This guard keeps hands at the lifting end of a generator off the end of a muffler that runs at 400 °C, 110 mm behind it, while letting the heat out. It fixes to two horizontal rails with flush outer faces, one 40 mm and one 32 mm high and 385 mm apart between centrelines, by four M6 screws on those centrelines, 118 mm apart across. It must bear a hand leaning on its middle with 100 N, outdoors; 20,000 are needed a year.

Heat has to pass and fingers must not reach far, so I use 1.9 mm DC01 steel sheet with fifteen slots, each 7 mm wide and 118 mm long, at 20 mm pitch.

At a slot only a 14 mm strip is left on each side. Flat strips would have almost no stiffness, so both long edges are folded in by 12 mm. With 100 N in the middle of the 385 mm span, the two angles see about 72 MPa and bend about 0.5 mm. The weak spot is the 13 mm bars between the slots. The heel of a hand, some 60 mm square, rests on three of them: 33 N on each, spread over 60 mm of its 118 mm span, makes about 730 N·mm if the edges are free to twist. In 1.21 mm sheet that would be 230 MPa, and DC01 may yield at 140 MPa. The 1.9 mm sheet brings the bars down to about 94 MPa, so they bear the 100 N.

The folds must not foul the rails. They stop 24 mm from the screw lines, which clears the rails' edges by 4 mm and 8 mm, and the flat ends lie on the rail faces. The holes are 8 mm, to take up weld scatter. A compound die blanks and pierces the sheet, a press brake folds it, and it is powder coated.

The part in OpenSCAD (millimetres):

```openscad
// Muffler guard. Upright along x; its edges are folded in between the rails.

$fn = 96;

SIDES = [-1, 1];
SHEET = 1.9;  // in 1.21 the bars between the slots could yield under a hand
WIDE_HOLE = 8;  // M6 into the welded frame
TUBE = 31.75;
TUBE_R = TUBE / 2;
HALF_Y = 240;
RAIL_Z = 551;
RAIL_H = 40;
LOWER_RAIL_Z = 166;
TAB_REACH = 16;
TAB_OFF = TUBE_R + TAB_REACH;
TAB_Y = HALF_Y - TAB_OFF;
// muffler guard
SCREEN_Y = 90;
SCREEN_MARGIN = 14;
SCREEN_FOLD = 12;

eps = 0.01;

// Stands on y = 0, with its two upper corners rounded.
module rounded_top(width, height, r) {
    hull() {
        translate([-width / 2, 0])
            square([width, height - r]);
        for (s = SIDES)
            translate([s * (width / 2 - r), height - r])
                circle(r);
    }
}

// Along x; the web's outside is z = 0 and the flanges hang down.
module channel(length, width, depth, t) {
    translate([0, 0, -depth])
        rotate([90, 0, 90])
            linear_extrude(length, center = true)
                difference() {
                    rounded_top(width, depth, 2 * t);
                    translate([0, -eps])
                        rounded_top(width - 2 * t, depth - t + eps, t);
                }
}

function corners(u, v) = [for (s = SIDES, t = SIDES) [s * u, t * v]];

w = TAB_Y - SCREEN_Y;
h = RAIL_Z - LOWER_RAIL_Z;
edge = w / 2 + SCREEN_MARGIN;
end = h / 2 + SCREEN_MARGIN;

module notches() {
    translate([0, 0, -SCREEN_FOLD - eps])
        linear_extrude(SCREEN_FOLD + 2 * eps)
            for (p = corners(end, edge))
                translate(p)
                    square([2 * (SCREEN_MARGIN + RAIL_H / 2 + 4), 8], center = true);
}

module holes() {
    translate([0, 0, -SHEET - eps])
        linear_extrude(SHEET + 2 * eps)
            for (p = corners(h / 2, w / 2))
                translate(p)
                    circle(d = WIDE_HOLE);
}

module slot(length, width) {
    hull()
        for (s = SIDES)
            translate([0, s * (length - width) / 2])
                circle(d = width);
}

module slots() {
    translate([0, 0, -SHEET - eps])
        linear_extrude(SHEET + 2 * eps)
            for (i = [-7:7])
                translate([20 * i, 0])
                    slot(w, 7);
}

difference() {
    channel(2 * end, 2 * edge, SCREEN_FOLD, SHEET);
    notches();
    holes();
    slots();
}
```
